- Carries the free end of a tilting cradle on a welded frame; the other end has the drive and fixes the cradle's place.
- Datum: the inner face of a 20 mm upright, inward positive. The upright has a 103 mm bore and six 13 mm holes on a 140 mm circle.
- Self-aligning bearing, 40 × 80 × 23 mm, from +10 to +33 mm. Its inner ring is fixed on the cradle's shaft; its outer ring must be free to move 2 mm inward.
- The frame may be 1.5 mm out in any direction across the axis, and the housing must take that up.
- A dust cap closes the outer end at −20 mm, with a 79.9 mm plug and four M5 screws on a 90 mm circle.
- The cradle turns beyond +44 mm.
- Load: 2 kN radial, slow tilting.
- 30 a year.

All the working surfaces are round and share one axis, so this is a turned piece, in C45.

A 196 mm flange, 36 mm thick, lies on the upright's inner face and stays 8 mm clear of the cradle. A 100 mm neck passes through the 103 mm bore, which leaves the 1.5 mm of shift. Six M10 threads in the flange take screws from outside. Friction holds the setting: 2 kN at 0.15 needs 13 kN of clamp, or 2.2 kN a screw.

The bearing bore is 80.02 mm, so the outer ring slides. A shoulder at +35 mm leaves it the 2 mm inward, and its 72 mm opening clears the shaft. The bore runs straight out to the neck's end, so the bearing goes in from outside. The neck's wall is 10 mm, enough for the cap's M5 threads.

The part in CadQuery (millimetres):

```python
"""Idler housing."""

import cadquery as cq

FLOAT = 0.02  # play of a ring that must slide along its axis
FRAME_X = 320
UPRIGHT_T = 20
IDLER_D, IDLER_T, IDLER_PILOT, IDLER_PCD = 196, 36, 100, 140
IDLER_BEARING = (40, 80, 23)
IDLER_SEAT_X = -290
IDLER_FLOAT = 2
CAP_PCD = 90

IDLER_SEAT = IDLER_SEAT_X + FRAME_X - UPRIGHT_T  # the bearing's outer face, from the upright's inner one

od, width = IDLER_BEARING[1] + FLOAT, IDLER_BEARING[2] + IDLER_FLOAT

housing = (
    cq.Workplane("XZ")
    .moveTo(od / 2 + 0.8, -UPRIGHT_T)
    .lineTo(IDLER_PILOT / 2 - 0.8, -UPRIGHT_T)
    .lineTo(IDLER_PILOT / 2, 0.8 - UPRIGHT_T)
    .lineTo(IDLER_PILOT / 2, 0)
    .lineTo(IDLER_D / 2 - 1, 0)
    .lineTo(IDLER_D / 2, 1)
    .lineTo(IDLER_D / 2, IDLER_T - 8)
    .tangentArcPoint((IDLER_D / 2 - 8, IDLER_T), relative=False)
    .lineTo(od / 2 - 4, IDLER_T)
    .lineTo(od / 2 - 4, IDLER_SEAT + width)
    .lineTo(od / 2, IDLER_SEAT + width)
    .lineTo(od / 2, 0.8 - UPRIGHT_T)
    .close()
    .revolve(360, (0, 0, 0), (0, 1, 0))
)

flange_holes = cq.Workplane("XY").polarArray(IDLER_PCD / 2, 0, 360, 6).circle(10 / 2).extrude(22)
cap_holes = (
    cq.Workplane("XY", origin=(0, 0, -UPRIGHT_T))
    .polarArray(CAP_PCD / 2, 45, 360, 4)
    .circle(5 / 2)
    .extrude(13)
)

result = housing.cut(flange_holes).cut(cap_holes)
```
